People stand close to a clay thrower while they load it. A bright hoop round the head has to show them where the arm swings.

Datum: the arm shaft's axis, y rearward, heights from the frame rails.
- The arm sweeps a circle of 333 mm radius. Keep at least 50 mm outside it at the throwing end and the sides.
- Two clips for a 12 mm round section hold the hoop at x ±50, y 359, height 110.
- Between the clips a loose plastic sleeve, 12.2 mm inside, 14 mm outside and 85 mm long, covers the hoop's two ends.
- Two wire loops, 12.4 mm inside, hold it at x ±305, y −285, height 105.
- Thrown clays leave forward with their tops at 83 mm and must pass underneath.
- The machine may be no wider than 1,100 mm.
- It will be bumped by legs and gateposts, and must spring back without sharp edges.
- Sun and frost; 1,000 a year.

A metal hoop would keep every dent from a season of hire. Polyethylene tube gives and returns, and the orange goes right through, so scratches do not hide it. It must be a UV-stabilised grade: without that the sun makes it brittle, and a bump would then snap it and leave sharp ends. The clips and loops set the 12 mm diameter; the wall is 2 mm.

The front is a half circle of 480 mm radius, centred 85 mm behind the arm shaft. It passes through both wire loops and stays 56 mm outside the arm's circle at the nearest point. The hoop slopes down a little from the clips to the loops; at the front its underside is 98 mm up, 15 mm above the clays. Short straight sides and two 225 mm corners lead to a straight run through the clips. Over the tube it is 972 mm wide.

About 2.81 m of tube is bent warm round a form, with only large radii, so it does not kink. The ends meet at the rear with a 14 mm gap between the clips. The open hoop can therefore be threaded through the loops. The sleeve, slid on before the hoop is closed, covers the cut ends.

The part in FreeCAD (millimetres):

```python
"""Safety ring. z = 0 is its middle plane; its two ends face each other at the rear."""

import math

import FreeCAD as App
import Part
from FreeCAD import Vector

RING_D, RING_WALL, RING_R, RING_Y, RING_CORNER, RING_REAR, RING_GAP = 12, 2, 480, 85, 225, 359, 14


def tube(d, wall, path, start, direction):
    outer, inner = [
        path.makePipeShell([Part.Wire(Part.Circle(start, direction, r).toShape())], True, False)
        for r in (d / 2, d / 2 - wall)
    ]
    return outer.cut(inner)


# centre of the right corner, and the middle of its arc
corner_x, corner_y = RING_R - RING_CORNER, RING_REAR - RING_CORNER
mid_x = corner_x + RING_CORNER * math.sqrt(0.5)
mid_y = corner_y + RING_CORNER * math.sqrt(0.5)

start = Vector(RING_GAP / 2, RING_REAR, 0)
p1 = Vector(corner_x, RING_REAR, 0)
p2 = Vector(RING_R, corner_y, 0)
p3 = Vector(RING_R, RING_Y, 0)
p4 = Vector(-RING_R, RING_Y, 0)
p5 = Vector(-RING_R, corner_y, 0)
p6 = Vector(-corner_x, RING_REAR, 0)
end = Vector(-RING_GAP / 2, RING_REAR, 0)

path = Part.Wire([
    Part.LineSegment(start, p1).toShape(),
    Part.Arc(p1, Vector(mid_x, mid_y, 0), p2).toShape(),
    Part.LineSegment(p2, p3).toShape(),
    Part.Arc(p3, Vector(0, RING_Y - RING_R, 0), p4).toShape(),
    Part.LineSegment(p4, p5).toShape(),
    Part.Arc(p5, Vector(-mid_x, mid_y, 0), p6).toShape(),
    Part.LineSegment(p6, end).toShape(),
])

result = tube(RING_D, RING_WALL, path, start, Vector(1, 0, 0))
Part.show(result)
```
